The floor of a lift carriage, 120 a year. Datum: middle of the main plate's front face, y to the rear. The main plate stands on the floor, 668 mm long, from y 0 to 12, with M6 threads in its lower edge at x ±60, ±160 and ±225, y 6.

Through the floor pass:
- guide shafts of 25 mm at x ±308, y −30, with 40 mm bushings resting above;
- load cells M16x1.5 at ±315, y 45, which carry the carriage at 550 N each;
- an M8x1 switch at −290 and a 10 mm plug at 280, both y 45;
- M20x1.5 cable glands at ±134, ±166, −215 and −248, y 77;
- sockets of M12x1 at 195 and 8 mm at 232, y 77.

A battery strap has M4 nuts at ±108, y 69. The front cover screws on at y −67 with M4 at ±120, the rear panel at y 93 with M4 at ±272. Behind y 15 no screw head may hang below.

The load cells push up 33 mm behind the main plate's rear edge, which gives 550 × 33 = 18 N·m a side. If a strip 60 mm wide carries it, 10 mm plate sees 18 MPa. The thickness is also needed for threads: glands and cells screw straight into it, and its edges take M4 holes for cover and rear panel with 3 mm of metal on either side.

I cut a 668 × 160 mm blank from 6061-T6 by laser, then drill and tap it in a jig. It stays flat, with no bends.

The shaft holes are 29 mm. They clear the shaft by 2 mm all round, yet lie under the 40 mm bushings and keep them from dropping out. Six M6 screws along y 6 pull the floor up against the main plate. The two screws of the battery strap are countersunk, so nothing projects there underneath.

The part in OpenSCAD (millimetres):

```openscad
// Floor plate. X and y are the brief's; z runs up from the floor's underside, 70 below the middle of the main plate's front face.

$fn = 96;
eps = 0.01;

SIDES = [1, -1];
PITCH_M4 = 0.7;
CLEAR_M4 = 4.5;
CLEAR_M6 = 6.6;
SINK_M4 = 8.96;
FRONT_Y = 250;
REAR_Y = 410;
COLUMN_Y = (FRONT_Y + REAR_Y) / 2;
GUIDE_X = 308;
GUIDE_Y = 255;
FLOOR_T = 10;
BOX_HALF = 334;
BOX_FRONT = 218;
BOX_REAR = 378;
PLATE_Y = 285;
PLATE_T = 12;
GUIDE_CLEAR = 29;
FLOOR_SCREWS = [-225, -160, -60, 60, 160, 225];
SKIRT_SCREWS = [-120, 120];
DOOR_SCREWS = [-272, 272];
CELL_X = 315;
CELL_D = 16;
YOKE_LEAD_X = 280;
LIFT_OFF_X = -290;
EDGE_HOLE = 10;
GLAND_Y = 362;
GLAND_X = [134, 166];  // hip, knee
TRAIL_GLANDS = [-215, -248];
GLAND_D = 20;  // split glands take cables with their plugs on
STRAP_Y = 354;
STRAP_SCREW = 108;
// charger and hand control; both sockets look down, so their plugs clear the frame tube behind the carriage
JACK_X = 232;
CONTROL_X = 195;

AHEAD = [90, 0, 0];
BEHIND = [-90, 0, 0];
GLANDS = concat([for (x = GLAND_X, s = SIDES) s * x], TRAIL_GLANDS);

module panel(w, h, r) {
    offset(r = r) square([w - 2 * r, h - 2 * r], center = true);
}

// Holes right through the floor, at each x along one y.
module holes(xs, y, d) {
    for (x = xs)
        translate([x, y, -eps]) cylinder(d = d, h = FLOOR_T + 2 * eps);
}

// M4 clearance holes, countersunk from the underside.
module countersunk(xs, y) {
    holes(xs, y, CLEAR_M4);
    for (x = xs)
        translate([x, y, -eps])
            cylinder(r1 = SINK_M4 / 2 + eps, r2 = 0, h = SINK_M4 / 2 + eps);
}

// Blind M4 threads in an edge, with the core hole running on beyond them.
module tapped(xs, y, into, depth) {
    for (x = xs)
        translate([x, y, FLOOR_T / 2]) rotate(into) translate([0, 0, -eps]) {
            cylinder(d = 4, h = depth + eps);
            cylinder(d = 4 - PITCH_M4, h = depth + ceil(2.5 * PITCH_M4) + eps);
        }
}

module floor_plate() {
    difference() {
        translate([0, (BOX_FRONT + BOX_REAR) / 2 - PLATE_Y, 0])
            linear_extrude(FLOOR_T) panel(2 * BOX_HALF, BOX_REAR - BOX_FRONT, 3);

        holes(SIDES * GUIDE_X, GUIDE_Y - PLATE_Y, GUIDE_CLEAR);
        holes(FLOOR_SCREWS, PLATE_T / 2, CLEAR_M6);
        holes([LIFT_OFF_X], COLUMN_Y - PLATE_Y, 8);
        holes(SIDES * CELL_X, COLUMN_Y - PLATE_Y, CELL_D);
        holes([YOKE_LEAD_X], COLUMN_Y - PLATE_Y, EDGE_HOLE);
        holes(GLANDS, GLAND_Y - PLATE_Y, GLAND_D);
        holes([CONTROL_X], GLAND_Y - PLATE_Y, 12);
        holes([JACK_X], GLAND_Y - PLATE_Y, 8);
        countersunk(SIDES * STRAP_SCREW, STRAP_Y - PLATE_Y);
        tapped(SKIRT_SCREWS, BOX_FRONT - PLATE_Y, BEHIND, 9);
        tapped(DOOR_SCREWS, BOX_REAR - PLATE_Y, AHEAD, 9);
    }
}

floor_plate();
```
